Two small gear motors in a robot's forearm each wind a rope on a capstan. The ropes would bend the motor shafts, so the capstans' far ends need holding. That is this part's job.

Origin: midway between the capstan axes, on the carrier's front face; y points away from the motors.
- Capstan axes at z = ±8.4. Each end wants a 5 × 13 × 4 bearing that starts at y = 0. The bearing at the motor end has its middle at y = −14.
- Each capstan is pulled sideways at y = −7.2 by 220 N, and by an estimated 350 N with the forearm rolled half round.
- The carrier offers an aluminium cheek from x = −16.5 to −8.7, which can be tapped. It is solid only as far back as y = −5.15, where a slot for idlers begins. Two 3 mm pins that carry idlers stand 4 mm out of it at x = −13.4, z = ±10.4.
- Room: a comb at x = −16.5, a cover at x = 8.8, decks at z = ±16, a wall at y = 12. The whole pack slides in between the decks along x, and only the carrier may touch them.

Twenty a year.

The far bearing sits 16 mm from the near one, and the rope pulls 6.8 mm from the near one, so it takes at most 350 × 6.8 / 16 = 149 N. A flat plate of 7075, 5 mm thick, is ample. Outline, seats and holes are milled from one side, which keeps both bearings true to each other; then the other side is faced.

Each seat is 4 mm deep, with a 1 mm lip of 11 mm bore to stop the bearing. The two seats leave 3.8 mm of metal between them, but only 0.9 mm toward the decks, because the plate may be no more than 31.6 mm high if it is to stay 0.2 mm off each deck.

The idlers' pins do a second job. They enter close holes in the plate and locate it, and the plate in turn steadies their ends. Two M3 screws into the cheek hold it, at x = −12.5 and z = ±4, between the pins. They are 10 mm long, with a 0.5 mm washer under each head, and so reach 4.5 mm into the cheek. A tip that stood out into the slot behind would rub on an idler, and without the washers only 0.15 mm would be left, while such a screw may be 0.29 mm too long.

The model, in CadQuery:

```python
"""Capstan bridge. Carries the far ends of the two jaw capstans, so that the ropes don't pull on the gear motors' shafts

Drawn from the middle of the elbow, with -y away from the motors: the brief's origin lies at (27, -28, 0)."""

import cadquery as cq

CLEARANCE = {2: 2.4, 2.5: 2.9, 3: 3.4, 4: 4.5, 5: 5.5, 6: 6.6}  # ISO 273
BEARING = {"695": (5, 13, 4)}  # ISO 15
LEAD_IN = 0.3
PRESS = 0.02  # here the play of a pin in its hole, on the diameter
BEARING_FIT = 0.01  # interference of a pressed ring: k5 to m5, N7
DOWEL = 3
ROOM = 0.3  # between the plate and the comb

DECK_IN = 16
ROPE_PULLEY = 10
CAPSTANS = {"yaw": (27, -6, 8.4), "grip": (27, -6, -8.4)}  # the middle of the motor's flange
WALL_T = 5
END_BEARING = 22
PACK_X = (3, 35.3)
COMB_X = (-4.5, 10.5)
CHEEK_Y = CAPSTANS["yaw"][1] - END_BEARING
BRIDGE_BOLTS = [(14.5, -4), (14.5, 4)]
PACK_ROOM = 0.2  # only the bearing carrier seats between the decks; the plates that it carries stand so far off each
IDLER_T = 4
IDLER_Z = 4.4
IDLER_X = {"lift": 13.6}
JAW_LEVELS = IDLER_Z - IDLER_T / 4, IDLER_Z + IDLER_T / 4
LIFT_Z = JAW_LEVELS[1] + ROPE_PULLEY / 2

PACK_PLATE_HALF = DECK_IN - PACK_ROOM
LIFT_PINS = [(IDLER_X["lift"], -LIFT_Z), (IDLER_X["lift"], LIFT_Z)]
END_SEATS = [(x, z) for x, _, z in CAPSTANS.values()]

_, outside, width = BEARING["695"]
x_min, x_max = COMB_X[1] + ROOM, PACK_X[1]

bridge = (
    cq.Workplane("XZ", origin=(0, CHEEK_Y, 0))
    .moveTo((x_min + x_max) / 2, 0)
    .rect(x_max - x_min, 2 * PACK_PLATE_HALF)
    .extrude(WALL_T)
    # The seats of the bearings on the capstans' far ends, with their lead-in
    .pushPoints(END_SEATS)
    .circle((outside - BEARING_FIT) / 2)
    .cutBlind(width)
    .faces(">Y")
    .edges("%CIRCLE")
    .chamfer(LEAD_IN)
    .pushPoints(END_SEATS)
    .circle((outside - 2) / 2)
    .cutBlind(WALL_T)
    # Lift pins
    .pushPoints(LIFT_PINS)
    .circle((DOWEL + PRESS) / 2)
    .cutBlind(WALL_T)
    # Bridge screws
    .pushPoints(BRIDGE_BOLTS)
    .circle(CLEARANCE[3] / 2)
    .cutBlind(WALL_T)
)

result = bridge
```
